Closes the battery bay in the tail of a robotic mower. Datum: ground under the rear axle's middle, x rearward, z up.

The housing's rear face is at x 118 and leans in 1° above and below z 120. Its mouth is 144 mm wide, z 100 to 141. Round it lies a 5 mm foam gasket, 175 × 69 mm outside, 154 × 54 mm inside, centred at z 126.8. The deck above, z 162, has two lugs at y ±40: x 107 to 111, 10 mm wide, 1.5 mm high. A ledge below, z 91.7, has 3.2 mm screw holes at x 130, y ±30.

The 0.55 kg battery ends at x 122.5; its pull loop reaches x 138.5 within y ±26. The door must keep it on its plug in a 10 g jolt, 54 N. Moving bodywork limits the door to x 148 and z 165; at rest its edge above the door is at z 166. The owner opens it with a screwdriver, outdoors. We need 30,000 a year.

Hooking the top and screwing the foot needs only two screws. A tongue about 100 mm wide and 2 mm thick lies on the deck, and its two eyes drop over the lugs. To unhook, the door rises 1.3 mm, which brings its top to z 165.5, 0.5 mm under the resting bodywork. Two bosses at the foot take thread-forming screws from below.

The door's rim stands 3.3 mm off the housing and follows its lean, so the 5 mm foam is squeezed by a third all round.

Two props inside, at y ±45, end 0.3 mm behind the battery. In a jolt they take 27 N each and keep the pack on its plug. Between them the door bulges to about x 147, which clears the pull loop and stays within the limit.

I mould it in PP with 2.5 mm walls, since it takes knocks and repeated opening. It is drawn rearward; one straight slide from below forms the screw holes and one from above the eyes.

The part in build123d (millimetres):

```python
"""Battery door. Its tongue hooks over two lugs on the housing's deck; two screws from below hold its foot."""

import math
from build123d import *

SIDES = (-1, 1)
SMALL_PILOT = 2.3
RIM_Z = 120
TAIL_X = 118
DRAFT = math.tan(math.radians(1))
TAIL_DECK_Z = 162
APRON_Z = 92
DOOR_X, DOOR_WALL = 121, 2.5
DOOR_NET = [
    [(DOOR_X, 0, 161), (DOOR_X, 86, 161), (DOOR_X, 86, 92.3), (DOOR_X, 0, 92.3)],
    [(135, 0, 160.4), (131, 85, 160.4), (138, 84.5, 93), (142, 0, 93)],
    [(140, 0, 155), (136, 78, 154), (145, 74, 105), (147.5, 0, 104)],
    [(142.6, 0, 142), (142.6, 22, 142), (146.8, 22, 114), (146.8, 0, 114)],
]
DOOR_BLENDS = ([30, 7, 10, 30], [0, 2, 4, 0])
DOOR_SCREW = (130, 30)
GASKET_GAP = 3.3
DOOR_LUG_X = (107, 111)
DOOR_LUG_Y = 40
DOOR_LUG_W = 10
DOOR_TONGUE = (102, 100, 2.2)  # x of its tip, width, thickness
RAIL_Y = 45
PACK_X = 87
PACK_LENGTH = 71


def both_sides(half):
    """A loop from its half: the first and last point lie on the middle plane."""
    return [*half, *((p[0], -p[1], *p[2:]) if isinstance(p, tuple) else p for p in half[-2:0:-1])]


def blended(points, blends, closed):
    """Each corner of a polygon as the three poles of its blend, and the poles of every span."""
    poles, spans, n = [], [], len(points)
    for i, (p, size) in enumerate(zip(points, blends)):
        if poles:
            spans.append([len(poles) - 1, len(poles)])
        if size:
            a, b = (p + (q - p) * min(size / (q - p).length, 0.45) for q in (points[i - 1], points[(i + 1) % n]))
            spans.append([len(poles), len(poles) + 1, len(poles) + 2])
        poles += [a, p, b] if size else [p]
    return poles, spans + [[len(poles) - 1, 0]] * closed


def inset(net, depth):
    """The net moved inward by a wall's thickness. Its first and last loop stay flat."""
    n, moved = len(net[0]), []
    middle = sum((p for loop in net for p in loop), Vector()) / (n * len(net))
    swept = sum((net[k][i] - middle).dot((net[k][(i + 1) % n] - net[k][i]).cross(net[k + 1][i] - net[k][i])) for k in range(len(net) - 1) for i in range(n))
    for k, loop in enumerate(net):
        moved.append([])
        for i, p in enumerate(loop):
            along = [p - loop[i - 1], loop[(i + 1) % n] - p]
            across = [p - net[k - 1][i]] * (k > 0) + ([net[k + 1][i] - p] if k + 1 < len(net) else [])
            normals = [a.cross(b).normalized() * -math.copysign(1, swept) for a in along for b in across]
            if k in (0, len(net) - 1):
                cap = sum((loop[j - 1].cross(loop[j]) for j in range(n)), Vector()).normalized() * math.copysign(1, swept) * (-1 if k else 1)
                normals += [cap, cap]
            x, y, z = (sum((m * m.dot(e) for m in normals), e * 0.03) for e in (Vector(1, 0, 0), Vector(0, 1, 0), Vector(0, 0, 1)))
            b = sum(normals, Vector()) * depth
            step = (y.cross(z) * b.X + z.cross(x) * b.Y + x.cross(y) * b.Z) / x.dot(y.cross(z))
            moved[-1].append(p + step + cap * (depth - step.dot(cap)) if k in (0, len(net) - 1) else p + step)
    return moved


def skin(net, round_blends, cross_blends, depth=0):
    """A sculpted solid: a loft through the loops of a net, with every crease blended and both ends flat."""
    net = [[Vector(p) for p in loop] for loop in net]
    for k in (0, -1):
        normal = sum((net[k][j - 1].cross(p) for j, p in enumerate(net[k])), Vector()).normalized()
        level = sum(p.dot(normal) for p in net[k]) / len(net[k])
        net[k] = [p + normal * (level - p.dot(normal)) for p in net[k]]
    loops = [blended(loop, round_blends, True) for loop in (inset(net, depth) if depth else net)]
    corner = [i for i, size in enumerate(round_blends) for _ in range(3 if size else 1)]
    sizes = [[b[k] if isinstance(b, list) else b for b in cross_blends] for k in corner]
    columns = [blended([poles[i] for poles, _ in loops], size, False) for i, size in enumerate(sizes)]
    faces = [Face.make_bezier_surface([[columns[i][0][j] for j in up] for i in span]) for span in loops[0][1] for up in columns[0][1]]
    for poles, spans in (loops[0], loops[-1]):
        faces.append(Face(Wire([Edge.make_bezier(*(poles[i] for i in span)) for span in spans])))
    return Solid(Shell(faces))


def twin_skin(half_net, blends, depth=0):
    """The same for a net that is given for one side of the middle plane."""
    cross = [both_sides(b) if isinstance(b, list) else b for b in blends[1]]
    return skin([both_sides(loop) for loop in half_net], both_sides(blends[0]), cross, depth)


def outline(points, blends):
    """A closed flat outline with blended corners."""
    poles, spans = blended([Vector(p) for p in points], blends, True)
    return Face(Wire([Edge.make_bezier(*(poles[i] for i in s)) if len(s) == 3 else Edge.make_line(*(poles[i] for i in s)) for s in spans]))


def across(points, y0, y1, blends=None):
    """An outline in x and z, extruded from y0 to y1."""
    return Solid.extrude(outline([(x, y0, z) for x, z in points], blends or [0] * len(points)), (0, y1 - y0, 0))


def mitred(points, i, out):
    """Corner i of a clockwise outline, with both its sides moved outward."""
    a, p, b = (Vector(*points[k % len(points)][:2]) for k in (i - 1, i, i + 1))
    m, n = (Vector(-t.Y, t.X).normalized() for t in (p - a, b - p))
    return p + (m + n) * (out / (1 + m.dot(n)))


def plan(points, radii, z=0, out=0):
    """A clockwise outline with round corners at height z, grown by out."""
    corners = [mitred(points, i, out) + Vector(0, 0, z) for i in range(len(points))]
    arcs = []
    for i, (p, r) in enumerate(zip(corners, radii)):
        a, b = ((q - p).normalized() for q in (corners[i - 1], corners[(i + 1) % len(corners)]))
        r, half = r and max(r + out * math.copysign(1, a.cross(b).Z), 0.3), math.radians(a.get_angle(b) / 2)
        arcs.append((p + a * (r / math.tan(half)), p + (a + b).normalized() * (r / math.sin(half) - r), p + b * (r / math.tan(half))) if r else (p,))
    edges = []
    for arc, after in zip(arcs, arcs[1:] + arcs[:1]):
        edges += [Edge.make_three_point_arc(*arc)] if len(arc) == 3 else []
        edges.append(Edge.make_line(arc[-1], after[0]))
    return Face(Wire(edges))


def tapered(shape, z0, z1, out=0, draft=DRAFT):
    """An outline raised from z0 to z1, narrowing by its draft."""
    return Solid.make_loft([plan(*shape, z0, out).outer_wire(), plan(*shape, z1, out - draft * abs(z1 - z0)).outer_wire()], ruled=True)


def box(x0, x1, y0, y1, z0, z1):
    return Solid.make_box(abs(x1 - x0), abs(y1 - y0), abs(z1 - z0), Plane((min(x0, x1), min(y0, y1), min(z0, z1))))


def boss(x, y, root, tip, d, draft=DRAFT * 0.7):
    """A drafted post, d across at its tip."""
    return Solid.make_cone(d / 2 + draft * abs(tip - root), d / 2, abs(tip - root), Plane(origin=(x, y, root), z_dir=(0, 0, tip - root)))


def hole(x, y, mouth, floor, d):
    """A cored hole with draft, d across at half its depth."""
    taper = DRAFT * 0.65 * abs(floor - mouth)
    return boss(x, y, mouth, floor, d - taper, DRAFT * 0.65)


def rib(a, b, root, tip, t=1.6, draft=DRAFT * 0.6):
    """A drafted rib from a to b in plan, t thick at its tip."""
    along = (Vector(b) - Vector(a)).normalized()
    side = Vector(-along.Y, along.X) * (t / 2)
    return tapered(([tuple(p) for p in (Vector(a) + side, Vector(b) + side, Vector(b) - side, Vector(a) - side)], [0] * 4), tip, root, draft=-draft)


def door_body(depth=0):
    foot = [(DOOR_X - 4, y + 0.1 * bool(y), z + math.copysign(0.1, z - RIM_Z)) for _, y, z in DOOR_NET[0]]
    return twin_skin([foot, *DOOR_NET[1:]], DOOR_BLENDS, depth)


def door_eyes():
    return [Pos(0, s * DOOR_LUG_Y) * box(DOOR_LUG_X[0], DOOR_LUG_X[1] + 0.6, -DOOR_LUG_W / 2 - 0.4, DOOR_LUG_W / 2 + 0.4, TAIL_DECK_Z - 0.5, TAIL_DECK_Z + 5) for s in SIDES]


(x, y), (tip, width, t), deck = DOOR_SCREW, DOOR_TONGUE, TAIL_DECK_Z
section = across([(tip, deck + 0.25), (tip, deck + t - 0.2), (DOOR_X + 0.5, deck + t), (DOOR_X + 6, deck - 1.8), (DOOR_X - 0.2, deck - 1.8), (DOOR_X - 0.2, deck + 0.05)], -60, 60)
tongue = [section & rib((-170, 0), (-150, 0), DOOR_X + 0.5, end, width).rotate(Axis.Y, 90) for end in (tip, 2 * DOOR_X + 1 - tip)]
blocks = [rib((-APRON_Z - 8.5, s * y), (-APRON_Z - 1.5, s * y), 160, x - 3.5, 5.2).rotate(Axis.Y, 90) for s in SIDES]
props = [rib((-130, s * RAIL_Y), (-106, s * RAIL_Y), 160, PACK_X + PACK_LENGTH / 2 + 0.3).rotate(Axis.Y, 90) for s in SIDES]
rim = [(TAIL_X + GASKET_GAP - DRAFT * abs(z - RIM_Z), z) for z in (80, RIM_Z, 170)]
with BuildPart() as door:
    add(door_body())
    add([door_body(DOOR_WALL).cut(*blocks, *props), across([*rim, (100, 170), (100, 80)], -100, 100)], mode=Mode.SUBTRACT)
    add([*tongue, *(boss(x, s * y, APRON_Z + 2, APRON_Z - 0.25, 6) for s in SIDES)])
    add([*door_eyes(), *(hole(x, s * y, APRON_Z - 0.25, APRON_Z + 7, SMALL_PILOT) for s in SIDES)], mode=Mode.SUBTRACT)

result = door.part
```
